A walk-behind glass lifter needs two upright side plates for its chassis, 300 a year, with inner faces 184 mm from the middle. Measure x rearward from the front axle and z from the ground. Each plate butts against the front plate at x -70, stands on the floor plate at z 126, which runs from x 220 to 965, and carries the deck at z 570 from the bulkhead (x 1030) to the tail (x 1590). A 66 mm axle tube crosses at z 200 and is fitted from below. A reamer must still reach the lift cylinder's foot pin, at x 700, z 200, from outside. Two 32 mm bars for counterweights are welded in at z 478, x 1195 and 1375. Hoses cross over the plate at x 834, from z 450 up. The twin rear wheels, 300 mm high and 280 mm wide over both, steer 80° each way about x 1470. One front wheel can push up with 10 kN.

The plate ties axle, lift cylinder, post and weights together, so I make it one laser-cut piece of 6 mm S355.

The top edge runs at z 440 to pass under the hoses, then climbs to the deck at 570. At the rear the lower edge rises to 273. The steered wheels' rounded corners sweep 196 mm from their axis, wider than the plates, and would hit anything below about z 220.

The axle slot is 84 mm wide and open at the bottom, so the axle lifts straight in. A 50 mm hole on the foot pin's axis lets the reamer through. The bars sit in 32.4 mm holes, which place them for welding.

There are two windows with 40 mm corners. The front one, 280 × 130 mm, is the weakest place: 10 kN × 0.56 m gives about 62 MPa, and shear across the opening adds some 88. That is 150 MPa against 355.

CAD program (FreeCAD, mm):

```python
"""Frame plate, drawn flat: x runs rearward from the front axle, y is the height above the ground (the brief's z), and the thickness lies along z."""

import FreeCAD as App
import Part
from FreeCAD import Vector

WALL = 6
PLATE = 12
TYRE_D = 400
AXLE_Z = TYRE_D / 2
NOSE_X = -70
KICK_X = 965
BULKHEAD_X = 1030
TAIL_X = 1590
FLOOR_Z, SILL_Z, BELLY_Z, DECK_Z = 120, 235, 285, 570
FLOOR_TOP = FLOOR_Z + WALL
KICK_END = (1060, SILL_Z)
AXLE_SLOT = 84
FRAME_WINDOW_Z = 215  # lower edge of the frame plates' front window
REAMER_WAY = 50  # in the frame plates, on the axis of the lift cylinder's foot pin
WEIGHT_BOLTS = [(1195, 478), (1375, 478)]
CARRIER_D = 32
LIFT_FOOT = (700, 200)


def outline(*nodes):
    points = [Vector(x, y, 0) for x, y in nodes]
    face = Part.Face(Part.makePolygon(points + points[:1]))
    return face.extrude(Vector(0, 0, WALL))


def patch(x0, x1, y0, y1, r):
    box = Part.makeBox(x1 - x0, y1 - y0, WALL, Vector(x0, y0, 0))
    corners = [e for e in box.Edges if e.BoundBox.ZLength > WALL / 2]
    return box.makeFillet(r, corners)


def holes(d, spots):
    return [Part.makeCylinder(d / 2, WALL, Vector(x, y, 0)) for x, y in spots]


def axle_slot():
    r, top = AXLE_SLOT / 2, AXLE_Z - 4
    a, b, c, d = Vector(-r, 0, 0), Vector(r, 0, 0), Vector(r, top, 0), Vector(-r, top, 0)
    wire = Part.Wire([
        Part.LineSegment(a, b).toShape(),
        Part.LineSegment(b, c).toShape(),
        Part.Arc(c, Vector(0, top + r, 0), d).toShape(),
        Part.LineSegment(d, a).toShape(),
    ])
    return Part.Face(wire).extrude(Vector(0, 0, WALL))


plate = outline((NOSE_X, FLOOR_TOP), (KICK_X, FLOOR_TOP), KICK_END, (1170, SILL_Z), (1210, BELLY_Z - PLATE), (TAIL_X - 60, BELLY_Z - PLATE), (TAIL_X, 335), (TAIL_X, DECK_Z),
                (BULKHEAD_X - 20, DECK_Z), (860, 440), (200, 440), (NOSE_X, 345))
cutouts = [
    axle_slot(),
    patch(280, 560, FRAME_WINDOW_Z, 345, 40),
    patch(820, 930, 250, 370, 40),
]
cutouts += holes(REAMER_WAY, [LIFT_FOOT])
cutouts += holes(CARRIER_D + 0.4, WEIGHT_BOLTS)
for cutout in cutouts:
    plate = plate.cut(cutout)

result = plate
Part.show(result)
```
